A crossed roller bearing, 70 x 100 x 13 mm, carries the turning hub of a small robot on a fixed column, and its inner ring is split into two halves that must be held together. Design the part that clamps this ring down onto the column's ledge. From the bearing's top face as datum, the column ends 0.25 mm lower, with a 54 mm bore and eight M3 threads, 7 mm deep, on a 62 mm circle. A plate turns 8 mm above the datum, a 48 mm shaft turns inside the column, and the bearing's outer ring begins at a diameter of 84.7 mm. The bearing may be 0.1 mm narrower than its nominal width. The arm tilts the hub with about 3.4 N m.

The ring must press on the bearing and never on the column. The column's end lies 0.25 mm low, so even a bearing 0.1 mm narrow leaves a gap of 0.15 mm, and all the screw force reaches the split ring.

Because of that gap the ring is free to dish: the screws pull at 31 mm radius and the bearing pushes back outside 35 mm. Height is short, so I use 303 stainless, nearly three times as stiff as aluminium, 7 mm thick. That leaves 1 mm to the turning plate. Eight M3 screws spread the force, with their heads sunk 3.2 mm.

The outside diameter is 78 mm, which overlaps the inner ring by 4 mm and stays clear of the outer ring. A 2 mm spigot centres the ring in the column's bore with 0.16 mm of play. The 50 mm bore clears the shaft by 1 mm all round. It is turned from tube, drilled and passivated.

The part in FreeCAD (millimetres):

```python
"""Clamp ring."""

import math

import FreeCAD as App
import Part
from FreeCAD import Vector


def polar(r, angle, at=(0, 0)):
    return (at[0] + r * math.cos(math.radians(angle)), at[1] + r * math.sin(math.radians(angle)))


def circle_of(r, count, start=0, at=(0, 0)):
    return [polar(r, start + 360 * k / count, at) for k in range(count)]


CLEAR = {2: 2.4, 2.5: 2.9, 3: 3.4, 4: 4.5, 5: 5.5}  # clearance holes
SPOT = {3: 6.5, 4: 8}  # counterbores for ISO 4762 heads
FIT = 0.04
LEAD = 0.5  # lead-in chamfers
COLUMN_BORE = 27
CLAMP_R, CLAMP_T, CLAMP_SINK, CLAMP_SCREWS = 39, 7, 3.2, circle_of(31, 8)  # over half the bearing's width


def top(points, z):
    """Places on a face that looks up."""
    return [Vector(x, y, z) for x, y in points]


def drill(shape, places, d, depth):
    return shape.cut([Part.makeCylinder(d / 2, depth, p - Vector(0, 0, depth)) for p in places])


def counterbore(shape, places, d, depth, head):
    shape = drill(shape, places, CLEAR[d], depth)
    return drill(shape, places, SPOT[d], head)


def chamfered(points):
    """An outline's points; a third number chamfers that corner."""
    out = []
    for a, p, b in zip(points[-1:] + points, points, points[1:] + points[:1]):
        if len(p) == 2:
            out.append(p)
        else:
            out += [tuple(p[i] + (q[i] - p[i]) * p[2] / math.dist(p[:2], q[:2]) for i in (0, 1)) for q in (a, b)]
    return out


def half_section(points):
    """The face to revolve about z, from (r, z) points."""
    outline = [Vector(r, 0, z) for r, z in chamfered(points)]
    return Part.Face(Part.makePolygon(outline + outline[:1]))


CLAMP_RING = [(COLUMN_BORE - 2, -2, 0.3), (COLUMN_BORE - 2 * FIT, -2, LEAD), (COLUMN_BORE - 2 * FIT, 0), (CLAMP_R, 0, 0.3), (CLAMP_R, CLAMP_T, LEAD), (COLUMN_BORE - 2, CLAMP_T, LEAD)]

ring = half_section(CLAMP_RING).revolve(Vector(0, 0, 0), Vector(0, 0, 1), 360)
ring = counterbore(ring, top(CLAMP_SCREWS, CLAMP_T), 3, CLAMP_T, CLAMP_SINK)

result = ring
Part.show(result)
```
